Between the two rods of a delta robot's forearm runs a tension spring, right above the goods. It needs a housing, so that a broken coil can't fall out. This part is the housing's body; a separate cap closes one end.

- Spring: 20 mm outside. Its coils are 48 mm long as fitted and 52 mm while it is hooked in. The hooks are 16.4 mm across and must pass out at both ends.
- Cap: pressed into the open end, 22.57 mm in diameter and 5 mm deep, up to a stop. It stands out 4 mm, and its end wall, at the outer end, is 1.5 mm thick.
- A rubber ring, 19.5 mm inside, 22.5 mm outside and 5.5 mm wide, sits on the middle of the coils. It must hold the housing there and stop it rattling.
- Whole housing with cap: at most 75 mm long.
- It moves at up to 10 g, so keep it light.
- 600 a year.

The end hole has to let a 16.4 mm hook through and hold back a 20 mm coil, so it is 17 mm, in an end wall 1.5 mm thick.

The body is a thin tube, 25 mm outside and 63 mm long, with a 20.5 mm bore that clears the coils. It is turned from 6061-T6 bar, and drilling, boring and turning are done in one chucking, so the thin walls stay even.

Inside, a groove 22.4 mm across and 6 mm wide takes the rubber ring. The ring is squeezed between groove and coils, so the sleeve stays in place but can still be pushed along to free a hook. At the groove 1.3 mm of wall is left.

The open end is bored to 22.5 mm for 5 mm, which gives the cap its press fit and a step to stop on.

The model, in CadQuery:

```python
"""Spring sleeve. z = 0 is its open end."""

import cadquery as cq

LEAD_IN, SMALL_LEAD_IN, CHAMFER = 0.5, 0.3, 1
SLEEVE_D, SLEEVE_L, SLEEVE_CAP_D, SLEEVE_CAP_T = 25, 63, 22.5, 4
SLEEVE_BORE = 20.5
SLEEVE_END_T = 1.5
SLEEVE_HOLE = 17
CAP_SPIGOT = 5
DAMPER_GROOVE_D, DAMPER_GROOVE_W = 22.4, 6
DAMPER_AT = (SLEEVE_L - SLEEVE_CAP_T) / 2


def revolved(*points):
    """A round piece from half its section, as (radius, z), revolved about Z."""
    return cq.Workplane("XZ").polyline(points).close().revolve(360, (0, 0), (0, 1))


r, bore, seat, floor = SLEEVE_D / 2, SLEEVE_BORE / 2, SLEEVE_CAP_D / 2, SLEEVE_L - SLEEVE_END_T
sleeve = revolved((seat + SMALL_LEAD_IN, 0), (r - LEAD_IN, 0), (r, LEAD_IN), (r, SLEEVE_L - CHAMFER), (r - CHAMFER, SLEEVE_L),
                  (SLEEVE_HOLE / 2, SLEEVE_L), (SLEEVE_HOLE / 2, floor), (bore, floor), (bore, CAP_SPIGOT), (seat, CAP_SPIGOT),
                  (seat, SMALL_LEAD_IN))
damper_groove = (
    cq.Workplane("XY", origin=(0, 0, DAMPER_AT - DAMPER_GROOVE_W / 2))
    .circle(DAMPER_GROOVE_D / 2)
    .extrude(DAMPER_GROOVE_W)
)

result = sleeve.cut(damper_groove)
```
